In a robot's wrist two short shafts each take torque from a mitre gear at one end to a spur gear at the other, or back. One design should serve both places. Positions run along the shaft from the point where its axis crosses that of the mating mitre gear.

- Mitre gear: 15 mm bore, from 16.5 to 34 mm.
- Ball bearings 15 x 32 x 9 mm, with C3 play: from 34.5 to 43.5 and from 67 to 76 mm.
- Spur gear: 15 mm bore, from 76.5 to 90 mm.
- A 0.5 mm shim fills the gap between each gear and its bearing.
- Nothing may come nearer than 12 mm to the crossing point; a cover starts at 94 mm.
- Both gears must stay put axially and come off for service.
- Torque up to 26.7 N m, reversing; 4,050 rpm; grease.
- 800 a year.

Both gears and both bearings have 15 mm bores and go on from the two ends, so the shaft needs one shoulder in the middle. A collar 19 mm across fills the 23.5 mm between the bearings. Each end is then a stack against it: bearing, shim, gear and a circlip. The circlip grooves lie just outside the gears, and the shaft ends at 13.5 and 93 mm, inside both limits.

The seats are ground to 15.012 mm, a light press for bearings and gears. The torque goes through keys 5 mm wide, in seats 14 mm long under the mitre gear and 12 mm under the spur gear.

The weakest section is under a key, where 12 mm is left. Reckoned as a 12 mm bar, it sees 16 x 26,700/(π x 12³) = 79 N/mm² in shear. 42CrMo4 bears that with ample reserve for the bending from the teeth. The shaft is turned from bar, milled for its keys and ground.

CAD program (build123d, mm):

```python
"""Cross shaft."""

from collections import namedtuple
from functools import cache
from math import hypot, radians, sin, tan
from build123d import *

PRESS = 0.012  # on the diameter of ground seats for bearings, and for keyed hubs that a screw, clip or shoulder holds; at 15 mm this is the top of k6
LEAD = 0.6  # lead-in chamfer
SMALL_MITRE_FRONT, SMALL_MITRE_END = 16.5, 13.5  # from the apex to each small mitre gear, and to the end of its shaft, with a circlip between them
CARTRIDGE_IN = 34.5
CARTRIDGE_OUT = 76
TRANSFER_OUT = 90
KEYS = {5: (5, 3), 6: (6, 3.5), 8: (5, 2.5), 10: (8, 5), 12: (6, 3.5)}  # DIN 6885, 8 and 12 of the low form: width: height, depth in the shaft


def facing(way, x=0, y=0, z=0, spin=0):
    """A place whose own z points the named way."""
    turn = {"+X": (0, 90, 0), "-X": (0, -90, 0), "+Y": (-90, 0, 0), "-Y": (90, 0, 0), "+Z": (0, 0, 0), "-Z": (180, 0, 0)}[way]
    return Pos(x, y, z) * Rot(*turn) * Rot(0, 0, spin)


def outline(profile):
    """The corners of a half section (r, z); a third number chamfers that corner."""
    points = []
    for k, (r, z, *edge) in enumerate(profile):
        for other in (profile[k - 1], profile[(k + 1) % len(profile)]) if edge else ():
            step = edge[0] / hypot(other[0] - r, other[1] - z)
            points.append((r + (other[0] - r) * step, z + (other[1] - z) * step))
        points += [] if edge else [(r, z)]
    return points


def shape(points, plane=Plane.XY):
    """A sketch through corners (x, y); a third number rounds that corner."""
    bends = []
    for k, (x, y, *radius) in enumerate(points):
        corner = Vector(x, y)
        back, on = ((Vector(*points[i % len(points)][:2]) - corner).normalized() for i in (k - 1, k + 1))
        half = radians(back.get_angle(on)) / 2
        bends.append([corner + v * radius[0] for v in (back / tan(half), (back + on).normalized() * (1 / sin(half) - 1), on / tan(half))] if radius else [corner])
    edges = []
    for last, bend in zip(bends[-1:] + bends, bends):
        edges += [Edge.make_line(last[-1], bend[0])] + ([Edge.make_three_point_arc(*bend)] if len(bend) > 1 else [])
    with BuildSketch(plane) as sketch:
        add(Face(Wire(edges)))
    return sketch.sketch


def spun(points):
    """A body of revolution about z; a third number rounds a corner."""
    with BuildPart() as body:
        revolve(shape(points, Plane.XZ), Axis.Z)
    return body.part


def turned(profile):
    return spun(outline(profile))


Keyseat = namedtuple("Keyseat", "d width length z")  # on the shaft's +x side


def key_place(seat):
    return facing("+X", seat.d / 2 - KEYS[seat.width][1], 0, seat.z)


@cache
def make_key(width, length):
    with BuildPart() as key:
        with BuildSketch():
            SlotOverall(length, width)
        extrude(amount=KEYS[width][0])
    return key.part


def keyed_shaft(profile, *seats):
    with BuildPart() as shaft:
        add(turned(profile))
        add([key_place(s) * make_key(s.width, s.length) for s in seats], mode=Mode.SUBTRACT)
    return shaft.part


CIRCLIPS = {10: (9.6, 1, 1.1), 15: (14.3, 1, 1.1), 25: (23.9, 1.2, 1.3), 35: (33, 1.5, 1.6)}  # DIN 471: groove, thickness, groove width
R15, R25, R35 = ((d + PRESS) / 2 for d in (15, 25, 35))


def groove(d, z, over=PRESS):
    """The corners of a circlip groove that starts at z."""
    floor, _, width = CIRCLIPS[d]
    return [((d + over) / 2, z), (floor / 2, z), (floor / 2, z + width), ((d + over) / 2, z + width)]


CROSS_KEYS = [Keyseat(15, 5, 14, 25.5), Keyseat(15, 5, 12, TRANSFER_OUT - 7)]
CROSS_SHAFT = [(0, SMALL_MITRE_END), (R15, SMALL_MITRE_END, LEAD), *groove(15, SMALL_MITRE_FRONT - CIRCLIPS[15][2]),
               (R15, CARTRIDGE_IN + 9), (9.5, CARTRIDGE_IN + 9), (9.5, CARTRIDGE_OUT - 9), (R15, CARTRIDGE_OUT - 9),
               *groove(15, TRANSFER_OUT), (R15, TRANSFER_OUT + 3, LEAD), (0, TRANSFER_OUT + 3)]


@cache
def make_cross_shaft():
    return keyed_shaft(CROSS_SHAFT, *CROSS_KEYS)


result = make_cross_shaft()
```
